The hollow steel column of a bench furnace is closed at the top by a flat cap. The cap's screws need something to hold in, across the column's open mouth.

Datum: the middle of the column's front face, at the level of the cap's underside.

- The front wall's inner face is 3 mm behind the datum and the rear wall's is 38 mm behind it. The mouth is 110 mm wide.
- Two M4 x 8 screws come down through the 3 mm cap at x ±18 mm, 20 mm behind the datum.
- A snap-in plug sits in the cap at x 38 mm. Below the cap it is up to 17 mm across.
- The cap must lie flat on the column's rim.
- Load: 70 N upward on the cap.
- The cap is fitted after the column's hatches are shut, so nobody can hold loose nuts.
- 150 a year, for indoor use.

Two threads in a fixed place are all that is asked, so this is a flat bar, laser-cut from 4 mm S235 and welded into the mouth with its top level with the rim.

**Thickness.** An M4 thread has a pitch of 0.7 mm, so 4 mm gives 5.7 turns and no nuts are needed. The screws reach 8 - 3 = 5 mm below the cap and use all of them. The threads are tapped after welding, so heat and spatter can't spoil them.

**Length.** The plug's barbs come as near as 38 - 8.5 = 29.5 mm to the middle. A bar 52 mm long ends at 26 mm, 3.5 mm short of them, and still leaves 8 mm from each screw's centre to the end.

**Width.** At 35 mm it fills the space from the front wall to the rear one. Even if only the front edge is welded, 70 N acts 17 mm from it: 70 x 17 / (52 x 4² / 6) = 9 MPa.

The part in OpenSCAD (millimetres):

```openscad
// Column bridge. Welded across the column's mouth for the cap's screws
// z = 0 is the bar's underside, 4 mm below the datum; x and y start at the datum

$fn = 96;

BASE_REAR = 130;
COLUMN_D = 40;
COLUMN_T = 3;
COLUMN_BACK_T = 2;
BRIDGE_L = 52;
BRIDGE_T = 4;
COLUMN_MID = BASE_REAR + COLUMN_D / 2;
COLUMN_CAP_SCREWS = [for (x = [-18, 18]) [x, COLUMN_MID]];
SCREW_HOLE_D = 4;

eps = 0.01;

difference() {
    translate([-BRIDGE_L / 2, COLUMN_T, 0])
        cube([BRIDGE_L, COLUMN_D - COLUMN_BACK_T - COLUMN_T, BRIDGE_T]);

    for (p = COLUMN_CAP_SCREWS)
        translate([p[0], p[1] - BASE_REAR, -eps])
            cylinder(d = SCREW_HOLE_D, h = BRIDGE_T + 2 * eps);
}
```
